The pane of a glass lifter swings sideways about a 30 mm pin held by a fork, and this is one side of the fork; 240 a year. From the pin's axis, the base plate that carries it is 74 mm back, and a 20 mm lock pin with a 32 mm collar sits 52 mm to one side. The pin's end washer is 46 mm across. An arm swings between the two sides, whose inner faces are 81 mm apart, and its flange passes 136 mm from the axis. An 800 kg pane hangs 319 mm out. One side takes its whole 7.85 kN along the pin, and each takes 26 kN across it. With the head turned down and swung 90°, the lock pin loads each side with 24 kN.

The force along the pin decides the thickness, because it bends the ear sideways at its root: 7.85 kN × 74 mm = 581 N m. The root is 127 mm wide, and at 15 mm thickness that gives 122 MPa. The 26 kN pull, 8.5 mm off the root's middle, adds 19 MPa. S355 carries this with a factor of about 2.5, before the frame's own weight.

The ear is laser-cut, and both holes are reamed in line with the opposite side after welding. The edge beyond the lock pin is 72 mm from the swing axis, so the pin's 32 mm collar has a full seat. The lock load of 24 kN on 20 × 15 mm is 80 MPa. The outer edge is 42 mm from the axis, which leaves 27 mm of metal beyond the swing pin. Radii of 40 and 25 mm round the free corners.

The part in build123d (millimetres):

```python
"""Yoke ear."""

from build123d import *

SMALL_PIN = 30
YOKE_A = 55
YOKE_T = 16
YOKE_HALF = 72
SWING_A = 145
EAR_T = 15
SWING_INDEX = 52
EAR = [(YOKE_A + YOKE_T - SWING_A, -55), (42, -42, 40), (42, YOKE_HALF, 25), (YOKE_A + YOKE_T - SWING_A, YOKE_HALF)]
INDEX_PIN = 20
UP = (0, 0, 1)


def outline(points):
    with BuildSketch() as sketch:
        Polygon(*[p[:2] for p in points], align=None)
        for x, y, *radius in points:
            if radius:
                fillet(sketch.vertices().sort_by_distance((x, y, 0))[0], radius[0])
    return sketch.sketch


with BuildPart() as ear:
    extrude(outline(EAR), EAR_T, UP)
    Hole(SMALL_PIN / 2)
    with Locations((0, SWING_INDEX)):  # for the lock pin
        Hole(INDEX_PIN / 2)

result = ear.part
```
